This gear takes the motor's drive in a robot vacuum's wheel gearbox and passes it on at a quarter of the speed. It turns freely on a fixed 2 mm steel pin, between thrust faces at 0 and 6.3 mm along the pin. A brass pinion with 12 teeth, module 0.5 and a profile shift of +0.3 drives it from 15 mm away, between 3.3 and 6.3 mm. On the opposite side, also 15 mm away, it drives a nylon wheel with 48 teeth, module 0.5 and shift −0.3, between 0.4 and 3.0 mm. It runs at up to 1,400 rpm and passes on 0.04 N m at most. The case leaves a radius of 12.8 mm. We need 200,000 a year, and they should run quietly with grease for life.

A 4:1 step from 12 teeth takes a 48-tooth wheel, and the next step needs a 12-tooth pinion on the same pin. Moulding both in one piece saves a joint. Acetal slides well on the steel pin and wears little against brass and nylon.

The small pinion has a shift of +0.3, because 12 plain teeth would be undercut. The wheel has −0.3, which keeps the centres at 15 mm. At 24.7 mm across it clears the case by 0.45 mm.

The pinion carries 0.04 N m / 3 mm, or 13 N. Over the 2.6 mm that mesh, with a form factor of 0.3, that is 34 MPa, about half of acetal's strength, and only at the peak.

The wheel is 2.6 mm wide, and a recess 1 mm deep thins its web to 1.6 mm, so that it cools evenly and stays round. The bore is 2.08 mm. The whole gear is 5.9 mm long, which leaves 0.4 mm of end play.

CAD program (build123d, mm):

```python
"""First gear. The brief's 0 along the pin lies at z = 6.3."""

from math import acos, cos, degrees, pi, radians, sin, tan
from build123d import *

SIDES = (1, -1)  # the two flanks of a tooth
DRAFT = 1
STAGES = ((0.5, 12, 48), (0.5, 12, 48), (0.7, 12, 40))  # module, pinion, wheel: 53.3 to 1
SHIFT, BACKLASH = 0.3, 0.16  # in modules
GEAR_Z = ((9.8, 12.4), (6.7, 9.3), (2, 6.4))  # faces of the three wheels
GEAR_PIN = 2


def polar(r, angle, x=0, y=0):
    return x + r * cos(radians(angle)), y + r * sin(radians(angle))


def figure(points, r=0):
    """A polygon, anticlockwise, with rounded corners."""
    points = list(points)
    if sum(a[0] * b[1] - b[0] * a[1] for a, b in zip(points, points[1:] + points[:1])) < 0:
        points.reverse()
    with BuildSketch() as outline:
        Polygon(*points, align=None)
        if r:
            fillet(outline.vertices(), r)
    return outline.sketch


def prism(outline, root, tip, draft=DRAFT):
    """The outline at height root, narrowing by the draft toward tip."""
    face = outline.face()
    face = face if face.normal_at().Z > 0 else -face
    rise = Vector(0, 0, abs(tip - root))
    solid = Solid.extrude_taper(face, rise, draft) if draft else Solid.extrude(face, rise)
    return Pos(0, 0, root) * (solid if tip > root else solid.mirror(Plane.XY))


def taper(d0, z0, d1, z1, x=0, y=0):
    axis = Plane((x, y, z0), x_dir=(1, 0, 0), z_dir=(0, 0, z1 - z0))
    return Solid.make_cylinder(d0 / 2, abs(z1 - z0), axis) if d0 == d1 else Solid.make_cone(d0 / 2, d1 / 2, abs(z1 - z0), axis)


def rod(d, z0, z1, x=0, y=0):
    return taper(d, z0, d, z1, x, y)


def spun(points, start=0, arc=360):
    """A section of (r, z) points turned about z."""
    return Rot(0, 0, start) * Solid.revolve(Plane.XZ * figure(points).face(), arc, Axis.Z)


def gear_outline(module, teeth, shift):
    """Involute teeth, 20 degrees. A pinion has a tooth on +x, a wheel a gap."""
    involute = lambda a: tan(a) - a
    pressure, pitch = radians(20), module * teeth / 2
    base, tip, root = pitch * cos(pressure), pitch + module * (1 + shift), pitch - module * (1.25 - shift)
    half = lambda r: degrees((pi / 2 + 2 * shift * tan(pressure) - BACKLASH / 2) / teeth + involute(pressure) - involute(acos(min(base / r, 1))))
    low = max(base, root)
    radii, edges = (low, (low + tip) / 2, tip), []
    for k in range(teeth):
        at = (k + (shift < 0) / 2) * 360 / teeth
        for way in SIDES:
            edges.append(Edge.make_three_point_arc(*[polar(r, at + way * half(r)) for r in radii]))
            if low > root:
                edges.append(Edge.make_line(polar(root, at + way * half(low)), polar(low, at + way * half(low))))
        edges.append(Edge.make_line(polar(tip, at - half(tip)), polar(tip, at + half(tip))))
        edges.append(Edge.make_line(polar(root, at + half(low)), polar(root, at + 360 / teeth - half(low))))
    return Sketch([Face(Wire(edges))])


stage = 0

(module, _, teeth), (low, high) = STAGES[stage], GEAR_Z[stage]
with BuildPart() as gear:
    add(prism(gear_outline(module, teeth, -SHIFT), low, high, 0))
    add(prism(gear_outline(*STAGES[stage + 1][:2], SHIFT), GEAR_Z[stage + 1][0] - 0.2, low, 0))
    add([rod(GEAR_PIN + 0.08, 0, high), spun([(3.4, high), (3.6, high - 1), (9.2, high - 1), (9.4, high)])], mode=Mode.SUBTRACT)

result = gear.part
```
